Below its port side, a subsea launcher needs a rail that fends off knocks and holds the lower edge of a sonar plate.

Datum: underside of the launcher's decks; x to port from the middle, y aft from the tether, mm.
- The rail is held at the decks at (620, −2,200) and (1,000, 1,950). Each deck has a 20 hole there for flooding and rinsing.
- Sonar plate: 6 thick, at x 1,200, y −950 to 900, lower edge 495 down. It carries a 32 kg array.
- A flat hanger, 20 × 60, comes down to the same level at (1,200, −1,090).
- Keep within x 1,300.
- The docked vehicle fills x up to 1,010, y −1,400 to 1,500, from 540 down.
- It gets scraped, in sea water. One a year.

Scrapes would soon take paint off a fender, so the rail is bare stainless 316. It is one tube of 50 × 5 mm, bent on a mandrel.

Both ends stand upright under the decks, round the 20 mm holes. The 40 mm bore therefore floods and can be rinsed from end to end. Its two ends are its highest points, so without a low hole about 6 litres of sea water would stay in it on deck, where they can pit the stainless. Two 10 mm drain holes in its underside let them out. They lie at y −1,150 and 1,800, near the ends of its level run, so the tube drains whichever end lies lower.

From the bow the tube slopes down and outboard to a long straight at x 1,200, with its middle 520 mm below the decks. Its top then lies at 495 mm, where sonar plate and hanger are welded on. Aft of the plate it runs inboard at the same level, and then rises to the deck.

All bends have one radius, 100 mm at the middle of the tube, so one set of tools makes them. Along the straight, the tube's inner side stands 165 mm outboard of the docked vehicle.

CAD program (CadQuery, mm):

```python
"""Port guard. x and y are the brief's; z runs up, and the underside of the decks lies at z = 2570."""

import cadquery as cq

L_UNDER_Z = 2570
GUARD_D, GUARD_WALL, GUARD_R, GUARD_X, GUARD_Z = 50, 5, 100, 1200, 2050
GUARD = [(620, -2200, L_UNDER_Z), (620, -2200, 2385), (950, -1750, 2320), (GUARD_X, -1200, GUARD_Z), (GUARD_X, 980, GUARD_Z), (1000, 1950, GUARD_Z), (1000, 1950, L_UNDER_Z)]
GUARD_DRAIN_D, GUARD_DRAINS = 10, [(GUARD_X, -1150), (1031, 1800)]  # x, y, near the ends of the level run: the tube's own ends lie too high to drain it

path = cq.Wire.makePolygon([cq.Vector(*p) for p in GUARD]).fillet(GUARD_R)

stock = (
    cq.Workplane(cq.Plane(origin=GUARD[0], normal=(0, 0, -1)))
    .circle(GUARD_D / 2)
    .circle(GUARD_D / 2 - GUARD_WALL)
    .sweep(path)
)

# from the tube's middle down, through its underside only
drains = (
    cq.Workplane("XY", origin=(0, 0, GUARD_Z))
    .pushPoints(GUARD_DRAINS)
    .circle(GUARD_DRAIN_D / 2)
    .extrude(-GUARD_D)
)

result = stock.cut(drains)
```
